Two flat arms swing a plastic scoop, and one of these joins each arm's end to the scoop; that makes four a year. The arm is 32 mm wide, with two M3 clearance holes 15 mm apart, 14 mm back from its end. The scoop's flange lies square across the arm's end, with two M3 clearance holes 15 mm apart, 10 mm in from the arm's inner face. Screws can be driven only from outside the arm and from the front of the flange, and no spanner fits behind. If the scoop catches on something, the drive can push it sideways, in the arm's plane, with 23 N acting 33 mm beyond the arm's end. The scoop must come off for repair many times.

Both neighbours have clearance holes and nobody can hold a nut, so the bracket itself must bring lasting threads. I make it an angle of 1.9 mm DC01 steel, laser-cut and bent, with four 4.2 mm holes for M3 clinch nuts. Threads tapped straight into 1.9 mm would have fewer than four turns.

The long leg, 20 mm, lies on the arm; the short one, 15 mm, takes the flange. Each ends 5 to 6 mm beyond its hole centres. The nuts' 6.3 mm flanges need flat metal: with the holes 10 mm from the corner they stay 3 mm clear of the bend. A width of 26 mm suits the 15 mm pitch and stays inside the 32 mm arm.

For a caught scoop, 23 N at 47 mm from the arm's screws is 1.1 N m, or about 72 N on each screw over their 15 mm pitch.

The part in CadQuery (millimetres):

```python
"""Scoop bracket. Origin on its outer corner; the long leg runs back along -x, the short one along +z."""

import cadquery as cq

STEEL = 1.9
CLINCH_D = 4.2
ANGLE_W, ANGLE_LEGS, ANGLE_HOLES, ANGLE_PITCH = 26, (20, 15), (14, 10), 15


def both(size, middle=0):
    return middle - size / 2, middle + size / 2


# A sheet bent through 90 degrees with its outer corner at the origin
bracket = (
    cq.Workplane("XZ")
    .moveTo(-ANGLE_LEGS[0], 0)
    .lineTo(-2 * STEEL, 0)
    .tangentArcPoint((0, 2 * STEEL), relative=False)
    .lineTo(0, ANGLE_LEGS[1])
    .lineTo(-STEEL, ANGLE_LEGS[1])
    .lineTo(-STEEL, 2 * STEEL)
    .tangentArcPoint((-2 * STEEL, STEEL), relative=False)
    .lineTo(-ANGLE_LEGS[0], STEEL)
    .close()
    .extrude(ANGLE_W / 2, both=True)
    .edges("(|Z and <X) or (|X and >Z)")
    .fillet(2)
)

foot_holes = (
    cq.Workplane("XY")
    .pushPoints([(-ANGLE_HOLES[0], y) for y in both(ANGLE_PITCH)])
    .circle(CLINCH_D / 2)
    .extrude(STEEL)
)
leg_holes = (
    cq.Workplane("YZ")
    .pushPoints([(y, ANGLE_HOLES[1]) for y in both(ANGLE_PITCH)])
    .circle(CLINCH_D / 2)
    .extrude(-STEEL)
)

result = bracket.cut(foot_holes).cut(leg_holes)
```
